- Closes the inner side of an O-ring groove in the casing joints of an immersion coolant pump. When the next casing ring is pushed in, this part keeps the O-ring from being carried along.
- Casing ring: 1 mm stainless 304, 99 mm inside diameter. Its top rim is rolled in to 94.3 mm after this part is in place.
- Depths from the rim's top face: the rim ends at 1 mm, and the O-ring (94 x 3 mm) needs the space from 1 to 5 mm.
- The next ring's spigot (on the top ring, the pump head's) is 94.2 mm in diameter and reaches down to 8 mm. Coolant flows below that depth.
- Load: the O-ring's friction during assembly. The casing pressure, up to 9.8 bar, surrounds the part and pushes the O-ring toward the rim, away from it.
- Water-based emulsion up to 60 °C.
- Five joints a pump, 30,000 parts a year.

The part only has to stop an O-ring from sliding, so a plain hoop will do. I bend it from 2 x 3 mm flat wire in stainless 304, which welds to the casing and stands the emulsion. A ring blanked from sheet would use only 8% of its 99 mm disc, a poor use of stainless at 30,000 a year. The ends simply butt: the same pressure stands on both sides of the hoop, so a fine gap there does no harm.

The outside is 99 mm, to lie against the casing wall. The wire is 2 mm thick radially, which makes the bore 95 mm and leaves 0.4 mm a side around the 94.2 mm spigot. The spigot passes freely, but the 3 mm cord can't follow it.

The hoop is 3 mm high. From the groove's edge at 5 mm it reaches to 8 mm, level with the spigot's end, so it doesn't stick out into the flow.

CAD program (build123d, mm):

```python
"""Backing ring. With the casing ring's rim it forms the O-ring's groove.
Z points up from the hoop's lower face, which lies 8 mm below the rim's top face."""

from build123d import *

STACK_R = 50.5
CHAMBER_T = 1
BACKING = (2, 3)
UP = (Align.CENTER, Align.CENTER, Align.MIN)


def rod(d, z0, z1, at=((0, 0),), mode=Mode.ADD):
    with Locations(*[(x, y, z0) for x, y in at]):
        Cylinder(d / 2, z1 - z0, align=UP, mode=mode)


def bore(d, z0, z1, at=((0, 0),)):
    rod(d, z0, z1, at, Mode.SUBTRACT)


def make_ring(inside, outside, height):
    with BuildPart() as ring:
        rod(outside, 0, height)
        bore(inside, 0, height)
    return ring.part


outside = 2 * (STACK_R - CHAMBER_T)

result = make_ring(outside - 2 * BACKING[0], outside, BACKING[1])
```
